Joins a drone's arm tube to its motor and houses the motor controller. Datum: rotor axis at the tube's height, x outward along the arm, z up.

- Tube: 45 mm, ends at x = -58. A cap clamps it from above with M4 screws at x = -95 and -69, y = ±32.
- Motor: a 90.9 mm spigot that seats at z = 4, with four M4 threads on a 76 mm circle at 45 degrees, reached from below.
- Controller: 56 x 38 x 13 mm case centred at x = 8, M3 threads in its base at (-14, -13) and (30, 13). It needs cooling.
- Leads come from the tube.
- A spray nozzle hangs below at x = -86, held by M3 screws at y = ±18; its 11.8 mm key and hose go up into the tube.
- Load: 220 N up and 10 N m about the rotor axis.
- Hosed down daily. 900 a year.

Motor, tube and nozzle meet here at fixed angles, so one milled piece of 6061-T6 holds them all. It also carries off the controller's heat through the floor.

A drum of 96 mm diameter, with 2.5 mm walls and a 2 mm floor, tapers into a half-round seat for the tube. The seat is 57 mm long. Thrust tips the pod with 220 N x 58 mm = 12.8 N m about the tube's end, or about 170 N on each of the two clamp screws at x = -95.

Four bosses rise from the floor to z = 4 for the motor, with the screw heads sunk from below. The wall goes on to z = 6 and centres the spigot.

Under the tube's middle there is 5.5 mm of metal, but 14.5 mm at y = ±18, enough for blind M3 threads 8 mm deep. An 18 mm duct lets the leads in, and a 3 mm hole drains the room. Two 12 mm holes from below save weight; beside them the drum's wall is only 1.4 mm thick.

The model, in CadQuery:

```python
"""Pod."""

import math
import cadquery as cq

PITCH = {2.5: 0.45, 3: 0.5, 4: 0.7, 5: 0.8, 6: 1.0, 8: 1.25}
CLEAR = {2.5: 2.9, 3: 3.4, 4: 4.5, 5: 5.5, 6: 6.6}
TUBE_D = 45
HOSE_HOLE_D = 12
SOCKET_DEPTH = 45
POD_R, POD_WALL, POD_BOTTOM, POD_FLOOR, POD_TOP, POD_CHAMFER = 48, 2.5, -28, 2, 6, 2
CLAMP_X = -115
TUBE_END_X = -58
CLAMP_W = 52
CLAMP_SCREWS = [(x, y) for x in (-95, -69) for y in (-32, 32)]
CLAMP_EAR_Y = 37
CLAMP_EAR_H = 10
DUCT_Z, DUCT_D, MOTOR_PCD, BOSS_R, MOTOR_Z, DRAIN_X, DRAIN_D = -11, 18, 76, 5.5, 4, -38, 3
POD_HOLLOWS, POD_HOLLOW = [(-49, -20), (-49, 20)], (12, 25)  # drilled from below, for lightness
CONTROLLER_X = 8
CONTROLLER_HOLES = [(-22, -13), (22, 13)]
NOZZLE_X = -86
BRACKET_SCREW_Y = 18


def polar(r, angle):
    return r * math.cos(math.radians(angle)), r * math.sin(math.radians(angle))


def circle_of(r, count, start=0):
    return [polar(r, start + 360 * i / count) for i in range(count)]


def drill_depth(d, depth):
    """How deep the core hole goes under a thread of that depth."""
    return depth + 3 * PITCH[d]


def drilled(points, d, z, depth):
    """Round holes from z, up or (depth < 0) down, to be subtracted."""
    return cq.Workplane("XY", origin=(0, 0, z)).pushPoints(points).circle(d / 2).extrude(depth)


EAR_SPAN = (CLAMP_SCREWS[0][0] - 8, CLAMP_SCREWS[-1][0] + 8)
MOTOR_SCREWS, MOTOR_SCREW_Z = circle_of(MOTOR_PCD / 2, 4, 45), POD_BOTTOM + 4.2
CONTROLLER_SCREWS = [(CONTROLLER_X + x, y) for x, y in CONTROLLER_HOLES]
BRACKET_SCREWS = [(NOZZLE_X, BRACKET_SCREW_Y), (NOZZLE_X, -BRACKET_SCREW_Y)]
POD_H = POD_TOP - POD_BOTTOM


def neck_plan():
    """The neck that tapers from the drum into the clamp, without the clamp's ears."""
    x, y = EAR_SPAN[1] - 4, CLAMP_W / 2
    tangent = polar(POD_R, math.degrees(math.atan2(y, x) - math.acos(POD_R / math.hypot(x, y))))
    return (
        cq.Workplane("XY")
        .polyline(
            [
                tangent,
                (x, y),
                (CLAMP_X, y),
                (CLAMP_X, -y),
                (x, -y),
                (tangent[0], -tangent[1]),
                (0, 0),
            ]
        )
        .close()
    )


# The clamp's ears, with the inside corners that a cutter can't leave sharp
ears = (
    cq.Workplane("XY")
    .center(sum(EAR_SPAN) / 2, 0)
    .rect(EAR_SPAN[1] - EAR_SPAN[0], 2 * CLAMP_EAR_Y)
    .extrude(-CLAMP_EAR_H)
    .edges("|Z")
    .fillet(3)
)
clamp = (
    neck_plan()
    .extrude(-CLAMP_EAR_H)
    .union(ears)
    .edges("|Z")
    .edges(
        cq.selectors.BoxSelector(
            (EAR_SPAN[0] - 1, -CLAMP_W / 2 - 4, -CLAMP_EAR_H),
            (EAR_SPAN[1] + 1, CLAMP_W / 2 + 4, 0),
        )
    )
    .fillet(4)
)
neck = neck_plan().extrude(POD_BOTTOM).union(clamp)

# The drum, with its seam turned towards the neck
drum = (
    cq.Workplane(cq.Plane(origin=(0, 0, POD_BOTTOM), xDir=(-1, 0, 0), normal=(0, 0, 1)))
    .circle(POD_R)
    .extrude(POD_H)
)

# The room inside the drum, around the motor's bosses
bosses = (
    cq.Workplane("XY", origin=(0, 0, POD_BOTTOM + POD_FLOOR))
    .polarArray(MOTOR_PCD / 2 + 5, 45, 360, 4)
    .slot2D(10 + 2 * BOSS_R, 2 * BOSS_R)
    .extrude(-2 * POD_BOTTOM)
)
room = (
    cq.Workplane("XY", origin=(0, 0, POD_BOTTOM + POD_FLOOR))
    .circle(POD_R - POD_WALL)
    .extrude(-2 * POD_BOTTOM)
    .cut(bosses)
    .edges("|Z")
    .filter(
        lambda e: math.hypot(e.Center().x, e.Center().y) > POD_R - POD_WALL - 0.01
        and abs(e.Center().y) > 1
    )
    .fillet(5)
)

tube = cq.Workplane("YZ", origin=(TUBE_END_X, 0, 0)).circle(TUBE_D / 2).extrude(-2 * SOCKET_DEPTH)  # 45 mm arm tube
duct = cq.Workplane("YZ", origin=(TUBE_END_X, 0, DUCT_Z)).circle(DUCT_D / 2).extrude(25)

pod = (
    drum.union(neck)
    .faces("<Z")
    .edges()
    .chamfer(POD_CHAMFER)
    .cut(room)
    .cut(drilled([(0, 0)], 2 * (POD_R - POD_WALL), MOTOR_Z, POD_TOP))
    .cut(tube)
    .cut(duct)
    .cut(drilled(MOTOR_SCREWS, CLEAR[4], POD_BOTTOM, POD_H))
    .cut(drilled(MOTOR_SCREWS, 8, MOTOR_SCREW_Z, -5))
    .cut(drilled(CLAMP_SCREWS, 4, 0, -CLAMP_EAR_H))
    .cut(drilled(CONTROLLER_SCREWS, CLEAR[3], POD_BOTTOM, POD_H))
    .cut(drilled(POD_HOLLOWS, POD_HOLLOW[0], POD_BOTTOM, POD_HOLLOW[1]))
    .cut(drilled([(DRAIN_X, 0)], DRAIN_D, POD_BOTTOM, POD_FLOOR))
    .cut(drilled([(NOZZLE_X, 0)], HOSE_HOLE_D, POD_BOTTOM, POD_H))
    .cut(drilled(BRACKET_SCREWS, 3, POD_BOTTOM, 8))
    .cut(drilled(BRACKET_SCREWS, 3 - PITCH[3], POD_BOTTOM, drill_depth(3, 8)))
)

result = pod
```
